This piece squeezes the packing round a pump shaft and follows it as it wears. All distances are from the mouth of the packing box.

The box is 54 mm in bore. New packing starts 11 mm inside, and the piece should be able to follow it at least 12 mm further. The shaft is 29.93 mm and turns at 1,150 rpm; it must not be touched. Two M8 bolts, 90 mm apart across the shaft, stand 46 mm out of the mouth plane; their heads are held. Each takes a 1.6 mm washer and a 6.8 mm nut, and needs its full thread even on new packing.

The bearing support begins 69.5 mm out. With the piece drawn back against it, a fitter must still get 10 mm split rings out. Weeping product, sometimes corrosive, runs over everything here. 600 a year.

Corrosive weep calls for 316. The two-eared shape is investment cast; only the nose and bore are turned and the bolt holes drilled.

The nose is 26.5 mm long. On new packing 11 mm of it is inside the box, which leaves 15.5 mm to follow wear. At 53.7 mm across it has 0.15 mm all round in the box, while the 31 mm bore clears the shaft by 0.53 mm. While the piece sits square, the nose therefore touches the box before the bore can reach the shaft. Tipped, it does not protect the shaft: on new packing the bore's front end is 23.5 mm out of the mouth, and one nut less than 1.5 mm ahead of the other brings it onto the shaft. Take the nuts up in turn, a flat at a time, and keep the gap between flange and box the same at both bolts within 0.5 mm.

The flange is 20 mm thick. On new packing its front stands 35.5 mm out; washer and nut bring that to 43.9 mm, inside the bolts' 46 mm. Overall length is 46.5 mm, so drawing it back leaves 23 mm to pick out the rings.

Straight flanks join the 74 mm centre to the 19 mm ears. The front is dished 12 mm deep.

CAD program (CadQuery, mm):

```python
"""Gland. z = 0 is the flange's dished front, and the nose points up z, into the box.

On new packing the mouth of the box is at z = 35.5.
"""

from math import sqrt
import cadquery as cq

EDGE = 0.5
SCREW_HOLE = 9
BOX_BORE = 54
GLAND_D = 74
GLAND_T = 20
EAR_D = 19
BOLT_PITCH = 90
DISH_D = 60
DISH_DEEP = 12
NOSE_D, NOSE_L, GLAND_BORE = BOX_BORE - 0.3, 26.5, 31


def oval(d, ear, pitch):
    """A two-bolt flange: its flanks touch both the centre and the ears."""
    lean = (d - ear) / pitch
    normal = cq.Vector(lean, sqrt(1 - lean**2))
    a, b = normal * (d / 2), cq.Vector(pitch / 2, 0) + normal * (ear / 2)
    tip = (pitch + ear) / 2
    return (
        cq.Workplane("XY")
        .moveTo(b.x, b.y)
        .lineTo(a.x, a.y)
        .threePointArc((0, d / 2), (-a.x, a.y))
        .lineTo(-b.x, b.y)
        .threePointArc((-tip, 0), (-b.x, -b.y))
        .lineTo(-a.x, -a.y)
        .threePointArc((0, -d / 2), (a.x, -a.y))
        .lineTo(b.x, -b.y)
        .threePointArc((tip, 0), (b.x, b.y))
        .close()
    )


DISH = [(0, 0), (DISH_D / 2, 0), (GLAND_BORE / 2, DISH_DEEP), (0, DISH_DEEP)]

dish = cq.Workplane("XZ").polyline(DISH).close().revolve(360, (0, 0), (0, 1))

gland = (
    oval(GLAND_D, EAR_D, BOLT_PITCH)
    .extrude(GLAND_T)
    .faces(">Z")
    .workplane(origin=(0, 0, GLAND_T))
    .rarray(BOLT_PITCH, 1, 2, 1)
    .hole(SCREW_HOLE)
    .faces(">Z")
    .workplane(origin=(0, 0, GLAND_T))
    .circle(NOSE_D / 2)
    .extrude(NOSE_L)
    .faces(">Z")
    .edges()
    .chamfer(EDGE)
    .faces(">Z")
    .workplane(origin=(0, 0, GLAND_T + NOSE_L))
    .hole(GLAND_BORE)
    .cut(dish)
)

result = gland
```
